The mist unit on top of a robot's cabinet needs a cover that people see, wipe and lean on.

Datum: the cabinet's top, 366 × 300 mm, on which it stands. A flat flange 36 mm wide runs along each side; between them the top is open, and in front and behind the cover meets only the edges of the panels, 0.3 mm lower. Inside there must be room for a plate 328 mm wide, from 112 mm ahead of the middle to 140 mm behind it, with cut rear corners, 75 to 87 mm up, and for a hose that runs down to the cabinet's top and reaches 165 mm from the middle there. It passes the flange through a notch 28 mm wide, which reaches 173 mm from the middle; the other flange has the same notch. On top a separate lid, 290 × 238 mm, is fixed to four 10 mm posts at ±130 and ±104 mm. Its underside is at 252 mm, and a sponge gasket squeezed to 2 mm lies beneath it. The cover is lowered over the posts, and the lid then holds it down; no screws should show.

Disinfectant mist may condense inside. 200 a year, so keep the tooling cheap. It should look soft and have no seams that hold dirt.

Rotomoulded HDPE gives a seamless, tough cover that stands the disinfectant, from a tool far cheaper than an injection mould of this size. It is moulded as a closed body; then the floor is cut off and the mouth routed.

It stands 250 mm high with a 3.5 mm wall. The sides bow gently from 341 × 297 mm near the foot to 316 × 254 mm at the top. The foot's sides stand on the cabinet's flanges and bridge the notch in each, over 23 mm at most; its front and rear lie over the panels' edges. The hose keeps about 1.5 mm at the foot, where it comes closest. A rotomoulding can vary by about 1%, here 1.7 mm a side, so the hose may touch the wall; it is soft and gives way. The bow also stiffens the sides. Corners have a 24 mm radius and the top edge 7 mm.

The mouth is 276 × 224 mm with 12 mm corners, so it passes the posts with at least 1.3 mm to spare. Round it a flat rim remains, on which the lid's edge presses the gasket over about 6 mm. That pressure holds the cover on the cabinet, so it needs no fixings of its own.

The model, in build123d:

```python
"""Hood. z = 0 is the floor under the robot; the cabinet's top, the datum, lies at z = 597. The front looks to -y."""

import functools
from build123d import *

CRADLE_W, CRADLE_D, CRADLE_TOP = 366, 300, 597
HOOD_W, HOOD_D, HOOD_TOP, HOOD_WALL = (341, 316), (297, 254), 847, 3.5  # at the foot, at the top
HOOD_CORNER, HOOD_EDGE, HOOD_MOUTH = 24, 7, (276, 224, 12)
HOOD_WASTE, HOOD_WAIST = 12, 630
ABOVE = (Align.CENTER, Align.CENTER, Align.MIN)


@functools.cache
def hood_body(wall=0):
    """The hood as it is moulded, with a floor that is cut off; this far inside its outer face."""
    low, high = CRADLE_TOP - HOOD_WASTE + wall, HOOD_TOP - wall
    with BuildPart() as body:
        with Locations((0, 0, low)):
            Box(2 * CRADLE_W, 2 * CRADLE_D, high - low, align=ABOVE)
        for plane, (foot, top) in ((Plane.XZ, HOOD_W), (Plane.YZ, HOOD_D)):
            fall, rise = (foot - top) / 2, HOOD_TOP - HOOD_WAIST
            bow = (rise**2 + fall**2) / (2 * fall)
            with BuildSketch(plane):
                with BuildLine():
                    for side in (-1, 1):
                        CenterArc((side * (foot / 2 - bow), HOOD_WAIST), bow - wall, 90 - side * 94, side * 17)
                    for end in (0, -1):
                        Line(*[v.center() for v in vertices().group_by(Axis.Y)[end]])
                make_face()
            extrude(amount=CRADLE_W, both=True, mode=Mode.INTERSECT)
        fillet([e for e in body.edges() if e.bounding_box().size.Z > 100], HOOD_CORNER - wall)
        fillet([e for e in body.edges() if e.bounding_box().size.Z < 1], HOOD_EDGE - wall)
    return body.part


with BuildPart() as hood:
    add(hood_body())
    add(hood_body(HOOD_WALL), mode=Mode.SUBTRACT)
    with BuildSketch(Plane.XY.offset(HOOD_TOP)):
        RectangleRounded(*HOOD_MOUTH)
    extrude(amount=-2 * HOOD_WALL, mode=Mode.SUBTRACT)
    split(bisect_by=Plane.XY.offset(CRADLE_TOP))

result = hood.part
```
